Under each side of a drone's spray tank runs a support that hangs on two rods and also carries pipework. One design must serve left and right, turned over; 600 a year.

Datum: the aircraft's centre; x sideways, y lengthwise.

- Rods: 8 mm hexagons with M4 threads in their lower ends, at x = 134, y = ±74.
- Tank: it rests on rubber rings, 50 mm outside and 32 inside, centred on the rods.
- The tank's keel comes out to x = 103.
- Pump below: four M4 threads at x = 117 and 149, y = -40 and 5. On the other side a strainer uses the pair at y = 5.
- Hose tee below: two M3 threads at x = 170, y = -34 and -16.
- Load: 90 N down at each ring in a hard landing.
- Pesticide drips on it, and mass matters.

One set of holes serves both sides, and neither needs height, so a flat plate does it: turned over, the right one becomes the left. It is laser-cut from 2 mm aluminium 6061-T6 and anodised against the drips.

The rubber rings sit round the rods, so the tank's weight goes almost straight into them. The plate only bends locally. With 90 N at a mean radius of 20.5 mm, and the edge of the screw head under the rod at about 4 mm, the moment is about 1.5 N·m round 25 mm of edge. That gives roughly 90 MPa, against a yield near 240.

The main strip runs from x = 108 to 160 and is 200 mm long. It clears the keel by 5 mm and gives each ring full support. A small tab out to x = 178 carries the hose tee, so the whole plate need not be that wide. Two windows between the rods, where little load passes, take out weight.

The model, in CadQuery:

```python
"""Tank bearer."""

import cadquery as cq

PLATE_T = 2
CLEAR = {3: 3.4, 4: 4.5, 5: 5.5, 6: 6.6}
HANGER_X, HANGER_Y = 134, 74
BEARER = [(108, -100, 24), (160, -100, 24), (160, -46, 5), (178, -42, 6), (178, -8, 6), (160, -4, 5), (160, 100, 24), (108, 100, 24)]
BEARER_WINDOWS = [((134, 31), 32, 34), ((134, -17.5), 30, 28)]
PUMP_X = 133
FOOT_X, FOOT_Y = (-16, 16), (-40, 5)  # the pump takes all four holes of the right bearer, the strainer two of the left
PUMP_FEET = [(x, y) for x in FOOT_X for y in FOOT_Y]
TEE_X = 170
TEE_Y = -25
TEE_SCREWS = (-9, 9)
WINDOW_R = 22


def rounded_plate(points):
    """A plate with a closed outline through (x, y, corner radius)."""
    plate = cq.Workplane("XY").polyline([(x, y) for x, y, _ in points]).close().extrude(PLATE_T)
    for x, y, radius in points:
        plate = plate.edges(cq.selectors.NearestToPointSelector((x, y, PLATE_T / 2))).fillet(radius)
    return plate


def window_radius(width, length):
    return min(WINDOW_R, min(width, length) / 2 - 0.5)


def window(at, width, length):
    return (
        cq.Workplane("XY")
        .center(*at)
        .rect(width, length)
        .extrude(PLATE_T)
        .edges("|Z")
        .fillet(window_radius(width, length))
    )


bearer = (
    rounded_plate(BEARER)
    .faces(">Z")
    .workplane(origin=(0, 0, 0))
    .pushPoints([(HANGER_X, HANGER_Y), (HANGER_X, -HANGER_Y)] + [(PUMP_X + x, y) for x, y in PUMP_FEET])
    .hole(CLEAR[4])
    .faces(">Z")
    .workplane(origin=(0, 0, 0))
    .pushPoints([(TEE_X, TEE_Y + y) for y in TEE_SCREWS])
    .hole(CLEAR[3])
)
for opening in BEARER_WINDOWS:
    bearer = bearer.cut(window(*opening))

result = bearer
```
